This cover shields the controller on a toy-sized humanoid's back, and comes off for service. Axes: x forward from the trunk's centre, y left, z up from the hip axes. It seats on M2 threads at y = ±32.5: z = 81.5 (face x = −20.3) and z = 26 (face x = −22.8), the lower pair worked by fingers. Plugs and parts reach x = −32.4. A switch lever, 4 × 3 mm with 4 mm sideways travel, ends at x = −39.4, y = 0, z = 54.6, and must survive a backward roll. A USB plug of 10.5 × 8.5 mm enters from behind at z = 39.6. A battery plug 15.5 mm high passes the left edge at z = 37.5, back to x = −22.8. Leads arrive from the head above, from the legs below and from both arms near z = 69. Arm brackets turn beyond y = ±44. 1,000 a year.

This part needs openings on every side, and moulded ABS with a 1.5 mm wall gives them all without later work. A low ledge 79 mm wide carries the lower screws; a hump over the controller rises to x = −40.

The lever ends 0.6 mm inside that rear plane, in a dish 3 mm deep with sloping sides. A finger reaches it, while a floor rolls past. The USB window is nominally 12.5 × 9.5 mm, which leaves at least 0.9 and 0.4 mm a side after draft.

The top and the tail are open for head and leg leads. Notches from z = 63 to 75 admit the arm leads on both sides, and one in the left rim passes the battery plug with 0.5 mm behind it. All these ways open toward the rim, so the core forms them and the mould needs no slides.

The lower screws are thumb screws on the ledge. A conical scoop in the hump beside each one, widening from 6 to 16 mm radius, makes room for fingers.

The part in FreeCAD (millimetres):

```python
"""Back cover."""

import math
import FreeCAD as App
import Part
from FreeCAD import Vector

SERVO_H = 35.6
SERVO_TOP = SERVO_H / 2
BLACK = 1.2
CLEAR = 2.2
RIVET_BUSHES = {"Rivet nut": 1.4, "Standoff": 3.8}  # their heights above the sheet
PLATE_OUT = SERVO_TOP + BLACK
STANDOFF_OUT = PLATE_OUT + RIVET_BUSHES["Standoff"]
SLIP = 0.1  # play on each side between a bent channel and what goes into it
DECK_Z = 90.5
BOARD_Z = 47
USB_AT, SWITCH_AT = (0, -7.4), (0, 7.6)  # the axis of the USB plug, and the middle of the switch
POWER_AT = (-18.3, -9.5)  # between the pins of the power socket, which lies under the board with its mouth toward the left flank
XT_L = 15.5
XT_PLAY = 0.5  # round socket and plug, where they pass the rear plate and the back cover
POWER_Z = BOARD_Z + POWER_AT[1]
WALL, RIM_X, BOSS_FLOOR, BOSS_BORE = 1.5, 20.5, 1.8, 4.4
BLEND = 1
COVE, ROOT = WALL / 2, 0.4  # hollow corners: between walls, and at the foot of small ribs and bosses and in the screw wells
BOSS_D, BOSS_PAD_D = 6.5, 6  # the upper bosses, and the low pads that they stand on
DECK_OUT = PLATE_OUT + SLIP + BLACK
COVER_SEATS = (DECK_OUT, STANDOFF_OUT)  # the upper bosses stand on the deck's lap, the lower on standoffs
BACK_X, BACK_STEP, BACK_W, BACK_LOW, BACK_TOP, BACK_DIP, BACK_LIP = -40, -28, 39.5, 18, 92.5, 2.2, 4.5
HUMP_FOOT = [(37, 97), (30, 42), (22, 8), (15, -5)]  # half outlines, y and z
HUMP_TOP = [(31, 97), (20, 40), (14.5, 12), (12, 3.5)]
BACK_SCREW, THUMB_SCREW = (32.5, 81.5), (32.5, 26)
BACK_SCREWS = [BACK_SCREW, THUMB_SCREW]
THUMB_BOSS = 4.4
SCOOP_FOOT, SCOOP_TOP, SCOOP_RISE = 6, 16, 5  # finger room in the hump beside each thumb screw: its radius on the ledge and on the roof, and how far it climbs
ARM_NOTCH = (63, 75, 35)  # bottom, top and inner edge of the way for the arm leads
DISH, DISH_DEEP, DISH_SLOPE = (22, 16), 3, 35  # the switch's lever stands in a dish, so that a backward roll doesn't move it
USB_WINDOW = (12.5, 9.5)  # the body of a mini-B plug passes it
SLIDE_TRAVEL = 4
SLIDE_LEVER = (4, 3, 7)  # along the travel, across, and standing out
X, Y, Z = Vector(1, 0, 0), Vector(0, 1, 0), Vector(0, 0, 1)


def sin(angle):
    return math.sin(math.radians(angle))


def cos(angle):
    return math.cos(math.radians(angle))


def tan(angle):
    return math.tan(math.radians(angle))


def both_sides(half):
    """An outline from its half at +u."""
    return [*half, *[(-u, *rest) for u, *rest in reversed(half) if u]]


def either_side(points):
    return [(k * y, z) for y, z in points for k in (1, -1)]


def inset(points, by):
    """A polygon with every side moved inward."""
    ring = [Vector(p[0], p[1], 0) for p in points]
    hand = math.copysign(1, sum(a.cross(b).z for a, b in zip(ring, ring[1:] + ring[:1])))
    normals = [Z.cross(b - a).normalize() * hand for a, b in zip(ring, ring[1:] + ring[:1])]
    moved = [p + (m + n) * (by / (1 + m.dot(n))) for p, m, n in zip(ring, normals[-1:] + normals, normals)]
    return [(q.x, q.y, *p[2:]) for p, q in zip(points, moved)]


def outline(points, x):
    """A wire at x through corners (y, z) or (y, z, radius)."""
    corners = []
    for i, (y, z, *radius) in enumerate(points):
        p = Vector(x, y, z)
        if radius:
            r = radius[0]
            before = (Vector(x, *points[i - 1][:2]) - p).normalize()
            after = (Vector(x, *points[(i + 1) % len(points)][:2]) - p).normalize()
            half = before.getAngle(after) / 2
            middle = (before + after).normalize()
            reach = r / math.tan(half)
            corners.append((p + before * reach, p + middle * (r / math.sin(half) - r), p + after * reach))
        else:
            corners.append((p,))
    edges = []
    for corner, following in zip(corners, corners[1:] + corners[:1]):
        if len(corner) == 3:
            edges.append(Part.Arc(*corner).toShape())
        edges.append(Part.makeLine(corner[-1], following[0]))
    return Part.Wire(edges)


def drafted(points, x0, x1, angle=1.0):
    """A prism along X on a (y, z) outline at x0, which narrows toward x1."""
    return Part.makeLoft([outline(points, x0), outline(inset(points, abs(x1 - x0) * tan(angle)), x1)], True, True)


def peg(y, z, x0, x1, d0, d1):
    """A cone along X."""
    return Part.makeCone(d0 / 2, d1 / 2, abs(x1 - x0), Vector(x0, y, z), X * (x1 - x0))


def edges_at(shape, x):
    """The edges that lie in the plane at x."""
    return [e for e in shape.Edges if abs(e.CenterOfMass.x - x) < 0.01]


def well(y, z, x0, x1, d0, d1):
    """The room for a screw's head: a cone along X whose floor, at x0, has a round corner."""
    cone = peg(y, z, x0, x1, d0, d1)
    return cone.makeFillet(ROOT, edges_at(cone, x0))


def joined(shape):
    """The shape with its split faces and edges made whole, cones included."""
    unify = Part.ShapeUpgrade.UnifySameDomain(shape, True, True, True)
    unify.build()
    return unify.shape()


def sharp_edges(solid, x0, x1, hollow=False):
    """The sharp ridges of a solid between x0 and x1, or its sharp hollows. The ridges of the room in a shell are the shell's inside corners."""
    edges = []
    for edge in solid.Edges:
        sides = solid.ancestorsOfType(edge, Part.Face)
        if len(sides) != 2:
            continue
        middle = edge.valueAt(edge.getParameterByLength(edge.Length / 2))
        if not x0 <= middle.x <= x1:
            continue
        first, second = [face.normalAt(*face.Surface.parameter(middle)) for face in sides]
        if first.cross(second).Length <= sin(15):
            continue
        # a step along one normal and against the other stays inside only at a hollow
        if solid.isInside(middle + (first - second).normalize() * 0.03, 1e-6, False) == hollow:
            edges.append(edge)
    return edges


def across(points, half=60):
    """An (x, z) outline drawn right across."""
    corners = [Vector(x, -half, z) for x, z in points]
    return Part.Face(Part.makePolygon(corners + corners[:1])).extrude(Y * (2 * half))


def cover_bosses(screws, k):
    """The wells of the sunk screw bosses, which open to the rear with k = -1."""
    return [well(side * y, z, k * (seat + BOSS_FLOOR), k * (seat + 25), BOSS_BORE, BOSS_BORE + 1.4)
            for (y, z), seat in zip(screws, COVER_SEATS) for side in (1, -1)]


def boss_pads(screw, k):
    """The upper bosses stand on these, on the deck's lap"""
    return [peg(y, z, k * DECK_OUT, k * (RIM_X + 0.5), BOSS_PAD_D, BOSS_PAD_D + 0.1) for y, z in either_side([screw])]


def screw_holes(screws, k):
    return [Part.makeCylinder(CLEAR / 2, 11, Vector(k * SERVO_TOP, y, z), X * k) for y, z in either_side(screws)]


def scoops(wall):
    """The finger room beside each thumb screw, a cone that climbs toward the roof; with a wall, the bulge behind it."""
    y, z = THUMB_SCREW
    cones = []
    for k in (1, -1):
        circles = []
        for x in (BACK_STEP + 3, BACK_X - 1):
            share = (x - BACK_STEP) / (BACK_X - BACK_STEP)
            centre = Vector(x, k * y, z + SCOOP_RISE * share)
            circle = Part.makeCircle(SCOOP_FOOT + (SCOOP_TOP - SCOOP_FOOT) * share + 1.3 * wall, centre, X)
            circle.rotate(centre, X, -90 * k)  # the seam lies outward, clear of the hump
            circles.append(Part.Wire([circle]))
        cones.append(Part.makeLoft(circles, True, True))
    return cones


def ledge_block(wall):
    """The low box of the back, drawn in by a wall."""
    return drafted(inset(both_sides([(BACK_W, BACK_LOW, 4 - wall), (BACK_W, HUMP_FOOT[0][1] + 3)]), wall), bool(wall) - RIM_X, BACK_STEP + wall, 6)


def hump_outline(x, wall):
    """The hump's outline at x, drawn in by a wall."""
    share = (BACK_STEP + 1 - x) / (BACK_STEP + 1 - BACK_X)
    return inset(both_sides([(a + (c - a) * share, b + (d - b) * share) for (a, b), (c, d) in zip(HUMP_FOOT, HUMP_TOP)]), 1.25 * wall)


def hump_block(foot_x, wall):
    return Part.makeLoft([outline(hump_outline(x, wall), x) for x in (foot_x, BACK_X + wall)], True, True)


def back_body():
    """The back's outside: a low box under a faceted and scooped hump, open at the top."""
    foot_x = BACK_STEP + 1
    box = ledge_block(0)
    box = joined(box.makeFillet(BLEND, edges_at(box, BACK_STEP)))
    back = hump_block(foot_x, 0)
    back = joined(back.makeFillet(BLEND, edges_at(back, BACK_X)))
    # the hump runs into the ledge with a round corner
    back = joined(back.fuse(drafted(both_sides([(HUMP_FOOT[1][0], BACK_LOW + 2), (BACK_W - 2, BACK_TOP + 2)]), foot_x, BACK_STEP, 0)))
    back = joined(back.makeFillet(COVE, sharp_edges(back, BACK_X, BACK_STEP + 0.1, hollow=True)))
    back = joined(back.cut(scoops(0)))
    return joined(back.fuse(box))


def back_notches():
    """Ways for the arm leads through the ledge on both sides, and for the battery's plug in the left rim."""
    (low, high, inner), outer, half = ARM_NOTCH, BACK_W + 5, XT_L / 2 + XT_PLAY + 0.3

    def notch(k, y, z0, z1, end):
        return drafted([(k * y, z0), (k * outer, z0), (k * outer, z1), (k * y, z1)], 1 - RIM_X, end, 4)

    return [*[notch(k, inner, low, high, BACK_STEP - 0.5) for k in (1, -1)], notch(1, BACK_W - 3, POWER_Z - half, POWER_Z + half, -STANDOFF_OUT - XT_PLAY)]


def thumb_bosses():
    """Tubes from the ledge down to the lower standoffs."""
    return [peg(y, z, -STANDOFF_OUT, BACK_STEP + WALL / 2, THUMB_BOSS, THUMB_BOSS + 0.2) for y, z in either_side([THUMB_SCREW])]


def over_board(at, size, radius):
    """A rounded rectangle in (y, z), round a place on the controller."""
    return [(i * size[0] / 2 - at[0], j * size[1] / 2 + BOARD_Z + at[1], radius) for i, j in ((1, 1), (-1, 1), (-1, -1), (1, -1))]


def switch_dish(wall=0.0):
    """The hollow round the main switch, or with a wall the bulge behind it."""
    grown = wall / cos(DISH_SLOPE) + tan(DISH_SLOPE)
    floor = BACK_X + DISH_DEEP + wall
    dish = drafted(inset(over_board(SWITCH_AT, DISH, 3), -grown), BACK_X - 1, floor, DISH_SLOPE)
    return joined(dish.makeFillet(COVE + wall / 2, edges_at(dish, floor)))


def back_windows():
    """For the switch's lever and for the USB plug, which points straight back, clear of both arms."""
    slot = (SLIDE_LEVER[0] + SLIDE_TRAVEL + 1, SLIDE_LEVER[1] + 1)
    return [drafted(over_board(at, size, 0.8), BACK_X - 1, BACK_X + deep + WALL + 0.5) for at, size, deep in ((SWITCH_AT, slot, DISH_DEEP), (USB_AT, USB_WINDOW, 0))]


def back_edge(drop):
    """All that lies above the back's top edge, which dips between two ears."""
    top = BACK_TOP - drop
    return both_sides([(21, top - BACK_DIP), (23 + 0.4 * drop, top), (45, top), (45, 105)])


def back_openings():
    """The top is open in front of the lip, where the side walls fall toward the deck, and so is the tail, for the leg leads."""
    lip = BACK_X + BACK_LIP
    return [across([(1 - RIM_X, DECK_Z - 1.8), (lip, BACK_TOP - 0.3), (lip, 105), (1 - RIM_X, 105)]),
            drafted(inset(both_sides([(25.3, BACK_LOW + 4), *HUMP_FOOT[2:]]), -0.7), 1 - RIM_X, BACK_STEP + 1, 3)]


def back_room():
    """The room inside the back, round its bosses, its lip and the bulges of dish and scoops, with its corners rounded"""
    bosses = [peg(y, z, -PLATE_OUT, BACK_X, BOSS_D - 0.1, BOSS_D + 1) for y, z in either_side([BACK_SCREW])]
    foot_x = BACK_STEP + WALL + 1
    hump = hump_block(foot_x, WALL)
    hump = joined(hump.cut([drafted(back_edge(WALL), BACK_X, BACK_X + BACK_LIP), switch_dish(WALL), *bosses]))
    hump = joined(hump.makeFillet(COVE, sharp_edges(hump, BACK_X, foot_x - 0.1)))
    hump = joined(hump.cut(scoops(WALL)))
    hump = joined(hump.makeFillet(COVE, sharp_edges(hump, BACK_X, foot_x - 0.1)))
    room = ledge_block(WALL)
    room = joined(room.makeFillet(COVE, sharp_edges(room, BACK_X, -RIM_X)))
    room = joined(room.cut(bosses + thumb_bosses()))
    room = joined(room.makeFillet(ROOT, sharp_edges(room, BACK_X, -RIM_X)))
    return joined(room.fuse(hump))


def make_back_cover():
    lip = BACK_X + BACK_LIP
    cover = joined(back_body().cut(back_room()))
    cover = joined(cover.fuse(boss_pads(BACK_SCREW, -1)))
    cover = joined(cover.cut(drafted(back_edge(0), BACK_X - 1, lip + 0.5)))
    cover = joined(cover.cut([*back_openings(), switch_dish()]))
    cover = joined(cover.cut(back_windows()))
    return joined(cover.cut(back_notches() + cover_bosses([BACK_SCREW], -1) + screw_holes(BACK_SCREWS, -1)))


result = make_back_cover()
Part.show(result)
```
